The gear motor that turns a floor scrubber's pad hangs in this bracket, which a lifting fork raises while a guide link keeps it level. From the shaft's axis and the motor's mounting face, the motor has four M10 threads on a 35 mm radius at 45°, a 25 mm shaft and a body 140 across centred 24 behind the shaft; the fork, 179.6 between its bent sides, pivots on M8 screws 23.8 above the face at both sides, the link on another 52 higher at the right, a water nozzle with a 10 mm shank points down 100 behind and 52 to the right, and a turning hub begins 12.8 below the face. The head weighs 150 N and the motor reacts with 27 N·m, bent widths can be 0.53 off, the place is wet, and 2,000 are needed yearly.

One U of 4.76 mm mild steel plate joins the motor to its pivots with two bends and no weld. It is laser cut, bent and powder coated against the wet.

The width follows from the fork. At 178 outside, the bracket has 1.6 mm of play in all. Two widths at their worst take 1.06 and four coated faces about 0.24, so 0.3 remains and the joint never binds. Inside, 168.5 mm leaves 14 beside the motor's body.

The motor stands on the web, which ends 8 mm above the turning hub. A 32 mm hole clears the shaft, four of 11 mm take the M10 screws, and one of 10 mm holds the nozzle.

The sides rise to full height only round the pivots and are low elsewhere. The motor's reaction reaches the fork as 27 / 0.178 = 150 N at each side, which is little for this plate.

The model, in CadQuery:

```python
"""Motor bracket.

The shaft's axis is x = y = 0, with x to the rear and y to the right. Heights z are from the floor
with the pad down, so the motor's mounting face is at HEAD_Z + PLATE = 104.76.
"""

import math
import cadquery as cq

PLATE = 4.76
BEND = 1.05
M8_FREE = 8.4
ARM_AT = (640, 170)
ARM_TILT = 8
ARM_FRONT = 298
LINK_RISE = 52
FORK = 89
HEAD_Z = 100
MOTOR_SCREWS = 35
NOZZLE_AT = (100, 52)

low = ARM_AT[1] - ARM_FRONT * math.sin(math.radians(ARM_TILT))
high = low + LINK_RISE
bend = BEND * PLATE  # inside radius

# side outline: x, z, corner radius
corners = [(118, 132, 8), (50, 140, 20), (18, high + 17, 16), (-18, high + 17, 16), (-60, 132, 8)]

body = (
    cq.Workplane("XZ")
    .polyline([(-60, HEAD_Z), (118, HEAD_Z)] + [(x, z) for x, z, _ in corners])
    .close()
    .extrude(FORK, both=True)
)
for x, z, radius in corners:
    body = body.edges("|Y").edges(cq.selectors.NearestToPointSelector((x, 0, z))).fillet(radius)
body = body.edges("|X and <Z").fillet(bend + PLATE)

# the inside of the U
inside = (
    cq.Workplane("XY", origin=(0, 0, HEAD_Z + PLATE))
    .box(400, 2 * (FORK - PLATE), 200, centered=(True, True, False))
    .edges("|X and <Z")
    .fillet(bend)
)

cross_holes = (
    cq.Workplane("XZ")
    .pushPoints([(0, low), (0, high)])
    .circle(M8_FREE / 2)
    .extrude(2 * FORK, both=True)
)

web = cq.Workplane("XY", origin=(0, 0, HEAD_Z))
motor_hole = web.circle(16).extrude(PLATE)
motor_screws = web.polarArray(MOTOR_SCREWS, 45, 360, 4).circle(5.5).extrude(PLATE)
nozzle_hole = web.pushPoints([NOZZLE_AT]).circle(5).extrude(PLATE)

result = (
    body.cut(inside)
    .cut(cross_holes)
    .cut(motor_hole)
    .cut(motor_screws)
    .cut(nozzle_hole)
)
```
